Under a drone's motor housing hangs a tube that carries a spray nozzle, and this part joins the two, 4,000 times a year. Taking the level tips of the housing's cooling fins and four screw bosses as datum, it has four M3 threads, 6 mm deep, on a 22 mm square; the tube is 12.7 mm across, its top lies 9 mm below, and an M3 bolt crosses it 20 mm below. The spray tip, 218 mm down, gets caught by boots and crop with up to 30 N sideways from any direction, in constant pesticide mist, and a bent tube must come out without taking this part off.

The sideways knock sets the sizes. At the flange it makes 30 N × 215 mm = 6.5 N m. I mould the part in PA6-GF30, which takes wet and knocks without corroding.

A socket 19 mm across with a 13 mm bore reaches 55 mm down and holds the tube over 46 mm, so the knock is spread along the bore and the cross bolt only keeps the tube from dropping or turning. The socket is weakest at the cross bolt's hole, where it sees 30 × 198 / 455 mm³ = 13 MPa. The bore is moulded undersize, drilled to 13 mm, and ends in a shoulder that sets the tube's height.

The flange is 38 mm across and 3 mm thick. It tips about its edge, 30 mm from the far pair of screws, so each pulls with about 108 N. Four gussets, 11 mm high, stand between the screws and stiffen the corner whichever way the knock comes.

CAD program (FreeCAD, mm):

```python
"""Rod flange. The brief's datum, where the flange meets the housing, is at z = -17; the tube hangs toward -z."""

import math
import FreeCAD as App
import Part
from FreeCAD import Vector

M3_CLEAR = 3.4
BORE_STOCK = 0.6  # cored bores are drilled to size
LID_DEPTH = 13
FIN_H = 4
ROD_SCREW = 11
ROD_SEAT = 13
ROD_TOP = -26
ROD_FLANGE_D, ROD_FLANGE_T, ROD_SOCKET_D, ROD_SOCKET_END, ROD_PIN_Z = 38, 3, 19, -72, -37
X = Vector(1, 0, 0)
Z = Vector(0, 0, 1)


def tan(angle):
    return math.tan(math.radians(angle))


def rect(x0, x1, y0, y1):
    return [(x0, y0), (x1, y0), (x1, y1), (x0, y1)]


def fours(x, y):
    return rect(-x, x, -y, y)


def outline(points, z):
    return Part.makePolygon([Vector(x, y, z) for x, y in points + points[:1]])


def turned(profile):
    """Revolves a profile of (radius, height) about the z axis."""
    wire = Part.makePolygon([Vector(x, 0, z) for x, z in profile + profile[:1]])
    return Part.Face(wire).revolve(Vector(0, 0, 0), Z, 360)


def drilled(d, depth, placement):
    """A drilled hole under the placement, with the drill's point."""
    drill = turned([(0, 0), (d / 2, 0), (d / 2, -depth), (0, -depth - d / 2 / tan(59))])
    return drill.transformed(placement.toMatrix())


ROD_SCREWS = fours(ROD_SCREW, ROD_SCREW)
FIN_Z = -LID_DEPTH - FIN_H
ROD_PIN_SEAT = Vector(ROD_SOCKET_D / 2 + 0.38, 0, ROD_PIN_Z)
machined = True

r, bore, neck = ROD_SOCKET_D / 2, (ROD_SEAT - BORE_STOCK) / 2, FIN_Z - ROD_FLANGE_T
flange = turned([
    (bore - 1.4, FIN_Z),
    (ROD_FLANGE_D / 2, FIN_Z),
    (ROD_FLANGE_D / 2 - 0.05, neck),
    (r + 0.55, neck),
    (r, ROD_SOCKET_END),
    (bore + 0.9, ROD_SOCKET_END),
    (bore, ROD_SOCKET_END + 1),
    (bore - 0.5, ROD_TOP),
    (bore - 1.6, ROD_TOP),
])
gusset = Part.makeLoft([
    outline(rect(r - 1, reach, -half, half), z)
    for z, reach, half in ((neck, 18, 1.2), (neck - 11, r + 0.6, 0.9))
], True)
gussets = [gusset.rotated(Vector(0, 0, 0), Z, angle) for angle in (0, 90, 180, 270)]
flange = flange.multiFuse(gussets).removeSplitter()

for x, y in ROD_SCREWS:
    flange = flange.cut(Part.makeCylinder(M3_CLEAR / 2, ROD_FLANGE_T, Vector(x, y, neck), Z))
if machined:
    socket = App.Placement(Z * ROD_SOCKET_END, App.Rotation(X, 180))
    flange = flange.cut(drilled(ROD_SEAT, ROD_TOP - ROD_SOCKET_END, socket))
    flange = flange.cut(Part.makeCylinder(M3_CLEAR / 2, ROD_SOCKET_D + 3, ROD_PIN_SEAT + X, X * -1))

result = flange.removeSplitter()
Part.show(result)
```
